The lid closes a drone's lithium battery and carries its handle, plug and display. Datum: the middle of the joint with the case, z up.

- Case: 296 x 142 mm, M4 threads at x ±139, y ±61 mm.
- A guide groove runs up each end of the case, 6 mm deep, 44 mm wide at its floor and 46 mm at its mouth. Guide rails fill it to 46 mm below the joint; the rest must be closed against spray. A foam strip, 45 x 10 x 5 mm, is glued across its floor just below the joint.
- Handle: 268 x 24 x 14 mm, with 1.6 mm thick plastic caps over its ends, M6 screws from below at x ±122 mm with 12 mm washers. A gloved hand must fit under it.
- Plug: 80 x 29 x 18 mm, facing down at the joint's level. Its front is at y 96 mm, with M4 threads there at x ±34, z 12 mm.
- Display: 96 x 28 mm, readable from above, with a lead.
- Lifting jerk: 260 N.
- Must resist fire from inside, rain and knocks.
- 2,000 a year.

Fire and knocks together call for flame-retardant PC-ABS. At 2,000 a year the lid is injection moulded with a 2.5 mm wall and drawn upward, so nearly every face has draft that way.

It is 46 mm high. The handle lies in seats in two raised ends, and a trough beneath it leaves 28 mm for fingers. To get there, though, they must pass between the handle's lower edge and the trough's edge, and a gloved finger needs about 25 mm. On the display's side these are only 17 mm apart, so the trough's other long side lies 10 mm further out, which opens the gap there to 26 mm. Each handle screw carries 130 N; round its washer that is 130 / (π x 12 x 2.5) = 1.4 MPa in shear. Bending asks more: the seat's floor is a plate held by walls 30 mm apart, with about 130 / 2.5² = 21 MPa along them, against a yield of some 55 MPa. The display sits in the valley between the ends, over an 8 mm hole for its lead.

The plug reaches past the case, so a nose projects 28 mm on that side, with a well that the plug fills. Its two screw holes lie across the draw and are drilled afterwards.

Two tongues, 44 mm wide and 44 mm long, hang into the groove tops and stop 2 mm above the rails. They are 2.5 mm thick and squeeze the foam behind them to 3.5 mm, which shuts the way up into the lid. Corner notches put the case screws on a 4 mm floor, within reach of a short screw.

The model, in CadQuery:

```python
"""Battery lid."""

import math
import cadquery as cq

SIDES = (1, -1)
CLEAR = {3: 3.4, 4: 4.5, 5: 5.5, 6: 6.6, 8: 8.4}  # clearance holes
PACK = (296, 142)
LID_H = 46
PACK_WALL = 2.5
PACK_CORNER = 9
GROOVE = (44, 6)
POST_AT = (139, 61)
VALLEY = (62, 112, 26)
PORT_NOSE = (128, 100, 28, 28)
HANDLE = (268, 24, 14)
HANDLE_SCREW = 122
PLUG, PLUG_Y, PLUG_SCREWS, PORT_PAD, PORT_RIBS = (80, 29, 18), 87, (34, 12), (84, 22, 1.2), (34, 41, 48)  # the plug fills a well in the lid's nose; the pad round its screws; x of the ribs on the nose
HANDLE_CAP = (26, 1.6)
DISPLAY_AT = (0, 43)
TROUGH, TROUGH_Y = (116, 64, 6), -5  # the trough under the handle: length, width, floor; it lies off the middle, so that gloved fingers get in on the side away from the display
TONGUE_H = 44


def tan(angle):
    return math.tan(math.radians(angle))


def corners(x, y):
    return [(i * x, j * y) for i in SIDES for j in SIDES]


def pin(d, z0, z1, places, draft=1):
    """A boss or cored hole at each place: d across at z0, narrowing toward z1."""
    return cq.Workplane(origin=(0, 0, z0)).pushPoints(places).circle(d / 2).extrude(z1 - z0, taper=draft)


def rounded(length, width, radius):
    """A rectangle with round corners."""
    return cq.Sketch().rect(length, width).vertices().fillet(radius)


def mirrored(half):
    """Corners on the +x side, and back down the other."""
    return half + [(-x, y) for x, y in half[::-1]] + half[:1]


def blended(shape, radius, room=True):
    """The room in a moulding, or its outside, with a radius wherever two walls would meet in an inside corner; its rim stays square."""
    shape, sharp = shape.solids(), []
    solid = shape.val()
    rims = [(face, face.Edges()) for face in solid.Faces()]
    for edge in solid.Edges():
        at = edge.positionAt(0.5)
        faces = [face for face, edges in rims if any(edge.isSame(e) for e in edges)]
        if len(faces) == 2 and abs(at.z) > 0.01:
            a, b = [face.normalAt(at).normalized() for face in faces]
            if math.degrees(a.getAngle(b)) > 28 and solid.isInside(at + (a - b).normalized() * 0.02) != room:
                sharp.append(edge)
    return shape.newObject(sharp).fillet(radius)


POSTS = corners(*POST_AT)


def corner_wells(part, grow, z0, z1):
    """Takes from the part the notch in each corner in which a screw's head lies."""
    size = 2 * (13.5 + grow)
    well = cq.Workplane(origin=(0, 0, z1)).placeSketch(rounded(size, size, 5 + grow)).extrude(z0 - z1, taper=1)
    for x, y in POSTS:
        part = part.cut(well.translate((x + math.copysign(8, x), y + math.copysign(8, y), 0)))
    return part


PLUG_FRONT = PACK[1] / 2 + PORT_NOSE[2] - PACK_WALL - 0.5
PORT_FACE = PACK[1] / 2 + PORT_NOSE[2] + PORT_PAD[2]
HANDLE_Z = LID_H - HANDLE[2] + 2


def lid_body(inset):
    """Two raised ends with a valley between them."""
    x, y = PACK[0] / 2, PACK[1] / 2
    plan = rounded(2 * (x - inset), 2 * (y - inset), PACK_CORNER - inset)
    body = cq.Workplane().placeSketch(plan).extrude(LID_H - inset, taper=2)

    slopes = [cq.Plane((s * x, 0, LID_H - 16), normal=(s, 0, 1)) for s in SIDES]
    slopes += [cq.Plane((0, s * y, LID_H - 12), normal=(0, s, 1)) for s in SIDES]
    for plane in slopes:
        body = body.cut(cq.Workplane(plane).workplane(offset=-inset).rect(400, 400).extrude(100))

    valley = (
        cq.Sketch()
        .polygon(mirrored([
            (VALLEY[0] + inset / 3, VALLEY[2] - inset),
            (2 * VALLEY[1] - VALLEY[0] + inset / 3, 2 * LID_H - VALLEY[2] - inset),
        ]))
        .vertices("<Y")
        .fillet(20 + inset)
    )
    body = body.cut(cq.Workplane("XZ").placeSketch(valley).extrude(y, both=True))

    margin = 2 * (HANDLE_CAP[1] + 1.8 + inset)
    length, width, depth = HANDLE[0] + margin, HANDLE[1] + margin, HANDLE[2] + inset
    draft = 2 * depth * tan(2)
    seats = (
        cq.Workplane(origin=(0, 0, LID_H + 2))
        .rect(length, width)
        .workplane(offset=-depth)
        .rect(length - draft, width - draft)
        .loft()
    )
    body = body.cut(seats)  # the handle's seats

    trough = (
        cq.Workplane(origin=(0, TROUGH_Y, TROUGH[2] - inset))
        .placeSketch(rounded(TROUGH[0] + 2 * inset, TROUGH[1] + 2 * inset - 2, 12 + inset))
        .extrude(LID_H, taper=-2)
    )
    return body.cut(trough)


def port_nose(inset):
    """The nose that holds the power port, or the room in it."""
    y = PACK[1] / 2
    plan = (
        cq.Sketch()
        .polygon(mirrored([
            (PORT_NOSE[0] / 2 - inset, y - 9),
            (PORT_NOSE[0] / 2 - inset, y),
            (PORT_NOSE[1] / 2 - inset, y + PORT_NOSE[2] - inset),
        ]))
        .vertices(">Y")
        .fillet(5 - inset)
    )
    return cq.Workplane().placeSketch(plan).extrude(PORT_NOSE[3] - inset, taper=1)


def lid_room():
    room = lid_body(PACK_WALL).union(port_nose(PACK_WALL))
    room = blended(corner_wells(room, PACK_WALL, 0, LID_H), 1)
    x, y = PLUG[0] / 2 + 0.2, PACK[1] / 2
    x0, y0 = x - 0.3, y - PACK_WALL - 0.3
    top = (x0, y0, PORT_NOSE[3])
    along = cq.Workplane(origin=top).rect(PORT_NOSE[0] - x0, y - y0, centered=False).extrude(-PORT_NOSE[3], taper=0.6)
    out = cq.Workplane(origin=top).rect(x + 2.2 - x0, 2 * y - y0, centered=False).extrude(-PORT_NOSE[3], taper=0.6)
    rim = along.union(out)
    return room.cut(rim).cut(rim.mirror("YZ"))  # the rim runs on round the plug's well


def make_battery_lid():
    lid = blended(lid_body(0), 1, room=False).union(port_nose(0))
    pad = (
        cq.Workplane(origin=(0, PORT_FACE - 3, 0))
        .placeSketch(rounded(PORT_PAD[0], 6, 1))
        .extrude(PORT_PAD[1], taper=0.6)
    )
    ribs = (
        cq.Workplane(origin=(0, 0, PORT_NOSE[3]))
        .pushPoints([(s * x, PLUG_Y - 6) for s in SIDES for x in PORT_RIBS])
        .slot2D(20, 2.4, 90)
        .extrude(1.5, taper=3)
    )
    lid = corner_wells(lid.union(pad).union(ribs), 0, 4, LID_H)
    lid = lid.cut(lid_room())

    tongues = (
        cq.Workplane()
        .pushPoints([(s * (PACK[0] - PACK_WALL) / 2, 0) for s in SIDES])
        .rect(PACK_WALL, GROOVE[0])
        .extrude(-TONGUE_H, taper=0.55)
    )
    lid = lid.union(tongues)  # two tongues close the tops of the guide grooves

    lid = lid.cut(pin(CLEAR[4] + 0.15, 0, 4, POSTS))
    lid = lid.cut(pin(CLEAR[6] + 0.1, HANDLE_Z - PACK_WALL, HANDLE_Z, [(HANDLE_SCREW, 0), (-HANDLE_SCREW, 0)]))
    lid = lid.cut(pin(8, VALLEY[2] - PACK_WALL, VALLEY[2], [DISPLAY_AT]))

    x, z = PLUG_SCREWS
    bores = (
        cq.Workplane("XZ", origin=(0, PORT_FACE, 0))
        .pushPoints([(s * x, z) for s in SIDES])
        .circle(CLEAR[4] / 2)
        .extrude(PORT_FACE - PLUG_FRONT)
    )
    return lid.cut(bores)


result = make_battery_lid()
```
